- Removable rear wall of a 120 V laboratory oven; it also carries the mains inlet parts.
- Datum: centreline (right positive, seen from the front), bench, and the rear face, 540 mm behind the front.
- It closes an opening 448 mm wide, from 15 to 531 mm height. The painted walls round it have holes for 4.2 mm sheet screws, 11 mm ahead of the rear face, at 50, 210, 270 and 500 mm height on both sides. The base ends 18.8 mm ahead of the rear face.
- At 56 mm height: cord gland M16 at -155, fuse holder M12 at -85, terminal block on M4 screws at ±45, earth studs, welded to the panel's inner face, at -180 and 150.
- A 14 mm pipe passes out at 0, 327 mm high. Its relief valve, 19 mm across flats, stays on when the panel comes off.
- An insulating slab, 428 x 442 mm, is glued inside from 85 mm up. The wiring space below it needs air.
- No opening may admit a 12.5 mm finger.
- 400 a year.

I make the panel as a shallow pan: 1 mm DC01, laser cut, folded on four sides and coated. The 18 mm flanges stiffen the thin sheet and take the screws, and they end 0.8 mm behind the base.

- At 447.4 x 515.4 mm it has 0.3 mm of room all round for paint.
- Eight 3.2 mm pilot holes lie 11 mm from the rear face, clear of the bend, and 7 mm from the flange's edge.
- The pipe hole is 24 mm. A 19 mm hexagon measures 21.9 mm over its corners, so the sheet clears the relief valve. The glued slab comes off with the panel, though, and its hole is only 16 mm: it passes the pipe but is 5.9 mm too small for the valve. So this target is still missed, and the valve must be unscrewed first. I ask the slab's designer to open its hole to 24 mm too, in line with this one; then the valve can stay on, with 1 mm to spare all round. The gap left round the pipe is 5 mm, too small for a finger.
- Gland, fuse holder and terminal screws have holes of 16.3, 12.3 and 4.5 mm in one row, below the insulation.
- Six upright slots, 30 x 4 mm, let air into the wiring space beside the terminal block.
- The corners are relieved, so all four flanges fold without tearing.

The part in FreeCAD (millimetres); the earth studs and the slab are separate pieces and not in the model:

```python
"""Back panel. The origin is on the rear face at the chamber's axis, 307 mm above the bench; y is up, z forward."""

import math

import FreeCAD as App
import Part
from FreeCAD import Vector

CLEAR = {3: 3.4, 4: 4.5, 5: 5.5, 8: 9}
WIDTH, HEIGHT, FOOT = 450, 517, 15
DEPTH = 540
SKIN = 1
LIP = 18
INSIDE = WIDTH - 2 * SKIN
FIT = 0.3  # round each panel that goes into the coated cabinet
INNER_W = INSIDE - 2 * FIT
MID = FOOT + HEIGHT - WIDTH / 2  # height of the chamber's axis
SEAM, PILOT = 11, 3.2  # sheet screws: distance from the edge, pilot hole
BACK_SCREWS = [(DEPTH - SEAM, z) for z in (50, 210, 270, 500)]
BOSS_RIM = 24
REAR_PORT = (0, 20)  # in the back wall, from the axis
INLET_Z = 56
GLAND_X = -155
FUSE_X = -85
TERMINAL_SCREWS = (-45, 45)
VENT_SLOT, VENT_X = (30, 4), range(70, 121, 10)


def channel(w, h, t, r=None):
    """Section of a sheet with two legs bent up at the inner radius r, one thickness if not given."""
    r = r or t
    x, z = w / 2 - r - t, r + t  # centre of the right bend

    def line(x1, z1, x2, z2):
        return Part.makeLine(Vector(x1, 0, z1), Vector(x2, 0, z2))

    def bend(side, radius):
        d = radius * math.sqrt(0.5)
        return Part.Arc(
            Vector(side * (x + radius), 0, z),
            Vector(side * (x + d), 0, z - d),
            Vector(side * x, 0, z - radius),
        ).toShape()

    return Part.Face(Part.Wire([
        line(-w / 2, h, -w / 2, z),
        bend(-1, r + t),
        line(-x, 0, x, 0),
        bend(1, r + t),
        line(w / 2, z, w / 2, h),
        line(w / 2, h, w / 2 - t, h),
        line(w / 2 - t, h, w / 2 - t, z),
        bend(1, r),
        line(x, t, -x, t),
        bend(-1, r),
        line(-w / 2 + t, z, -w / 2 + t, h),
        line(-w / 2 + t, h, -w / 2, h),
    ]))


def pan(w, length, h, t):
    """Four flanges folded up, with relieved, nearly closed corners."""
    parts = []
    for angle, across, along in ((0, w, length), (90, length, w)):
        sheet = channel(across, h, t).extrude(Vector(0, along - 5 * t, 0))
        sheet.translate(Vector(0, 2.5 * t - along / 2, 0))
        flanges = [
            Part.makeBox(t, along - 2.5 * t, h - 2.5 * t, Vector(x, 1.25 * t - along / 2, 2.5 * t))
            for x in (-across / 2, across / 2 - t)
        ]
        for s in [sheet] + flanges:
            s.rotate(Vector(0, 0, 0), Vector(0, 0, 1), angle)
            parts.append(s)
    return parts[0].multiFuse(parts[1:]).removeSplitter()


def slot(x, y, length, width):
    """Upright slot through the skin, centred on x, y."""
    r = width / 2
    low, high = y - length / 2 + r, y + length / 2 - r
    wire = Part.Wire([
        Part.makeLine(Vector(x + r, low, 0), Vector(x + r, high, 0)),
        Part.Arc(Vector(x + r, high, 0), Vector(x, high + r, 0), Vector(x - r, high, 0)).toShape(),
        Part.makeLine(Vector(x - r, high, 0), Vector(x - r, low, 0)),
        Part.Arc(Vector(x - r, low, 0), Vector(x, low - r, 0), Vector(x + r, low, 0)).toShape(),
    ])
    return Part.Face(wire).extrude(Vector(0, 0, SKIN))


panel = pan(INNER_W, HEIGHT - SKIN - 2 * FIT, LIP, SKIN)
panel.translate(Vector(0, (WIDTH - HEIGHT - SKIN) / 2, 0))

holes = [Part.makeCylinder(BOSS_RIM / 2, SKIN, Vector(*REAR_PORT, 0))]
for xs, d in (([GLAND_X], 16.3), ([FUSE_X], 12.3), (TERMINAL_SCREWS, CLEAR[4])):
    holes += [Part.makeCylinder(d / 2, SKIN, Vector(x, INLET_Z - MID, 0)) for x in xs]
holes += [slot(x, INLET_Z - MID, *VENT_SLOT) for x in VENT_X]
holes += [
    Part.makeCylinder(PILOT / 2, WIDTH, Vector(-WIDTH / 2, z - MID, DEPTH - y), Vector(1, 0, 0))
    for y, z in BACK_SCREWS
]

result = panel.cut(holes)
Part.show(result)
```
